- Encloses one end of the pedestal between a robot's base and the conveyor on top. The front and rear ends take the same part.
- Datum: the vehicle's vertical middle axis; heights from the floor.
- Base below: its top is at 370 mm. The end is curved in plan and reaches about 326 mm from the axis, with corners cut back to about 265 mm out (282 mm at the rear) and 189 mm to the side.
- Conveyor above: underside at 582 mm, a rectangle reaching 323 mm out and 255 mm to each side.
- Side panels: flat, leaning outward by 6.7° to meet the conveyor's edge, and ending 183 mm from the axis. The part continues their outer faces.
- Behind each joint, a flat strip 3 mm thick is bonded to the part's inside and shares the panel's screws.
- No load but hands and trolleys.
- Made in 400 a year.

The shape has to turn a curved end into a square one within 210 mm of height. Folding that from sheet would need welded corners, so I form it in ABS with a wall of about 3 mm.

A skirt from 372 to 385 mm follows the base: at its top, an arc reaching 319 mm out, with creases 262 mm out and 184 mm to the side. The upper edge, at 581 mm, is the conveyor's rectangle with small blunted corners. Straight lines join the two, which leaves a flat triangular facet at each corner and keeps the sides in the plane of the panels.

Everything widens upward, so the shell slips off its tool. Two ends placed back to back make one closed tub, formed in one draw and then parted, which gives a steadier wall than an open end would.

The part starts 184 mm from the axis, leaving a 1 mm seam to the panels. Top and bottom stay open.

The model, in build123d:

```python
"""Pedestal shell."""

import math
from build123d import *

SIDES = (-1, 1)  # right, left
X = Vector(1, 0, 0)
Y = Vector(0, 1, 0)
WALL = 3  # formed ABS covers
GLUE = 0.2
TOP_X, TOP_Y = 323, 255
PEDESTAL_Z, SKIRT_Z = (372, 581), 385
PEDESTAL_LEAN = 6.7
SHELL_X, SHELL_FOOT = 184, (186, 262, 184, 319)  # at the skirt: x where the facet starts, x and y of the crease, x of the apex
SHELL_CORNER, SHELL_FLAT = 5, 6


def across(axis, at):
    """The sketch plane square to an axis. Its coordinates are (y, z), (x, z) or (x, y)."""
    return Plane.YZ.offset(at) if axis == X else Plane.XZ.offset(-at) if axis == Y else Plane.XY.offset(at)


def tan(degrees):
    return math.tan(math.radians(degrees))


def flank_y(z):
    return TOP_Y - (PEDESTAL_Z[1] - z) * tan(PEDESTAL_LEAN)


def shell_outline(z, inset):
    """At the skirt it follows the base; at the top it is the rectangle of the conveyor."""
    start, crease_x, crease_y, apex = SHELL_FOOT
    wide = flank_y(SKIRT_Z)
    chamfer_y = SHELL_CORNER * (wide - crease_y) / (crease_x - start)
    with BuildSketch(Plane.XY.offset(z)) as outline:
        if z > SKIRT_Z:
            half = [(TOP_X, TOP_Y - chamfer_y), (TOP_X - SHELL_CORNER, TOP_Y), (0, TOP_Y)]
            Polygon(*half, *[(x, -y) for x, y in half[::-1]], align=None)
            fillet(outline.vertices().group_by(Axis.X)[-1], SHELL_CORNER)
        else:
            with BuildLine():
                Line((apex, -SHELL_FLAT), (apex, SHELL_FLAT))
                for side in SIDES:
                    TangentArc((apex, side * SHELL_FLAT), (crease_x, side * crease_y), tangent=Y * side)
                Polyline((crease_x, crease_y), (start, wide), (0, wide), (0, -wide), (start, -wide), (crease_x, -crease_y))
            make_face()
        inset += max(SKIRT_Z - z, 0) * tan(PEDESTAL_LEAN)
        if inset:
            offset(amount=-inset, kind=Kind.INTERSECTION)
    return outline.sketch


def shell_body(inset, low=PEDESTAL_Z[0]):
    with BuildPart() as body:
        loft([shell_outline(z, inset) for z in (low, SKIRT_Z, PEDESTAL_Z[1])], ruled=True)
    return body.part


with BuildPart() as shell:
    add(shell_body(0))
    add(shell_body(WALL + GLUE / 2), mode=Mode.SUBTRACT)
    split(bisect_by=across(X, SHELL_X))

result = shell.part
```
